A rubber safety edge, 604 mm long and 20 mm high, runs across the front of an outdoor robot and needs a holder that joins it to a 3 mm steel plate. The rubber's foot is 15.4 mm high and 2.7 mm thick, behind a neck 9.6 mm high and 1.6 mm long; the plate reaches 298 mm to each side of the centre and has 4.5 mm holes at mid-height, 60, 190 and 285 mm to each side. If the robot drives into a post, 840 N may press on one end. The edge must be replaceable, and 100 holders are needed a year.

The rubber has a constant section, so its holder can be a C rail: the foot slides in from one end, and a new edge goes in the same way. The rail is sawn to 604 mm from 6063-T6 section, then drilled, tapped and powder-coated against weather.

The groove is 16 mm high and 3 mm deep, which leaves the foot 0.3 mm at top and bottom and 0.3 mm in depth. Its mouth is 10 mm high, between lips 1.5 mm thick. Nothing in the rail stops the foot lengthwise, so the edge is bonded to it at each end against creeping out; these two bonds are cut when the edge is replaced.

Behind the groove lies a solid 9 mm web with six M4 threads right through it. An M4 × 10 screw through the 3 mm plate engages 7 mm and stops 2 mm short of the groove. The rail overhangs the plate by 4 mm at each end; 840 N there bends the 20 × 9 mm web with 840 × 4 / 270 = 12 MPa, which is little for this alloy.

CAD program (CadQuery, mm):

```python
"""Front rail."""

import cadquery as cq

EDGE_L = 604
RAIL_WALL = 9

FRONT_RAIL_SCREWS = [(x, 0) for x in (-285, -190, -60, 60, 190, 285)]
RAIL_LIP, RAIL_D = RAIL_WALL + 3, RAIL_WALL + 4.5
RAIL_HALF = [(0, 10), (-RAIL_D, 10), (-RAIL_D, 5), (-RAIL_LIP, 5), (-RAIL_LIP, 8), (-RAIL_WALL, 8)]
RAIL_SECTION = RAIL_HALF + [(y, -z) for y, z in reversed(RAIL_HALF)]
length = EDGE_L
screws = FRONT_RAIL_SCREWS

rail = cq.Workplane("YZ").polyline(RAIL_SECTION).close().extrude(length / 2, both=True)
holes = cq.Workplane("XZ").pushPoints(screws).circle(4 / 2).extrude(RAIL_WALL)

result = rail.cut(holes)
```
